Two of these, 36 mm apart along a galvanised 42.7 mm post on a sea cage, clamp a brace to it over a 4 mm rubber liner that should be squeezed by a fifth. From the post's axis, M6 bolts with 12 mm washers pass at 37 mm to each side; behind the axis one seat lies at 24.55 mm, and the other, on the brace, at 21.55 mm, where an upright leg with a 4 mm root radius begins 46.5 mm out. Each carries about 95 N sideways in salt spray, and the farm bolts them up by hand without a torque setting for the rubber, 400 a year.

The squeeze must not depend on the fitter, so both ears bolt down solid and the shape sets it. The bow's inner radius is 42.7 / 2 + 3.2 = 24.55 mm, which leaves 3.2 mm for the 4 mm rubber.

Mild steel S235, 3 mm thick, is laser cut, bent at the ears, rolled, drilled and hot-dip galvanised like the post. It is 25 mm wide, which leaves 11 mm between the two saddles.

The seats differ by 3 mm, so one leg is 3 mm shorter than the other and both ears lie flat. The bend's inner radius ends 30.6 mm from the axis, just inside the washer's edge at 31 mm.

The ear on the brace ends at 43 mm, level with the washer's edge, where the root radius has hardly begun to rise. A longer ear would ride up on it. The other ear has no such neighbour and runs to 46 mm. The bolt holes are 6.6 mm.

The model, in build123d:

```python
"""Post saddle. The post's axis is Z. Both ears are bolted down solid, and the saddle then squeezes the liner by a fifth."""

from build123d import *

CLEAR = {2.5: 2.7, 3: 3.4, 4: 4.5, 6: 6.6, 12: 12.3}  # clearance holes by thread
POST_PIPE_D = 42.7
STAY_WALL = 3
LINER_GAP = 3.2
SADDLE_W = 25
SADDLE_T = 3
SADDLE_BOLT = 37
SADDLE_EARS = {-1: 43, 1: 46}  # by side: the ear on the brace ends with its washer, where the root radius of the upright leg runs out
SADDLE_BORE = POST_PIPE_D / 2 + LINER_GAP
SADDLE_FEET = {-1: SADDLE_BORE - STAY_WALL, 1: SADDLE_BORE}  # by side: one ear lies on the brace, the other on the seat 3 mm farther back
SADDLE_HOLES = [Pos(side * SADDLE_BOLT, foot) * Rot(-90, 0, 0) for side, foot in SADDLE_FEET.items()]

outside = SADDLE_BORE + SADDLE_T
with BuildPart() as part:
    with BuildSketch() as sketch:
        Circle(outside)
        Rectangle(2 * outside, outside, align=(Align.CENTER, Align.MIN), mode=Mode.SUBTRACT)
        Circle(SADDLE_BORE, mode=Mode.SUBTRACT)
        for side, foot in SADDLE_FEET.items():
            leg = [(SADDLE_BORE, 0), (outside, 0), (outside, foot - SADDLE_T), (SADDLE_EARS[side], foot - SADDLE_T), (SADDLE_EARS[side], foot), (SADDLE_BORE, foot)]
            Polygon(*[(side * x, y) for x, y in leg[::side]], align=None)
            fillet(sketch.vertices().sort_by_distance((side * SADDLE_BORE, foot))[0], 2 * SADDLE_T)
            fillet(sketch.vertices().sort_by_distance((side * outside, foot - SADDLE_T))[0], SADDLE_T)
    extrude(amount=SADDLE_W / 2, both=True)
    with Locations(*SADDLE_HOLES):
        Hole(CLEAR[6] / 2)

result = part.part
```
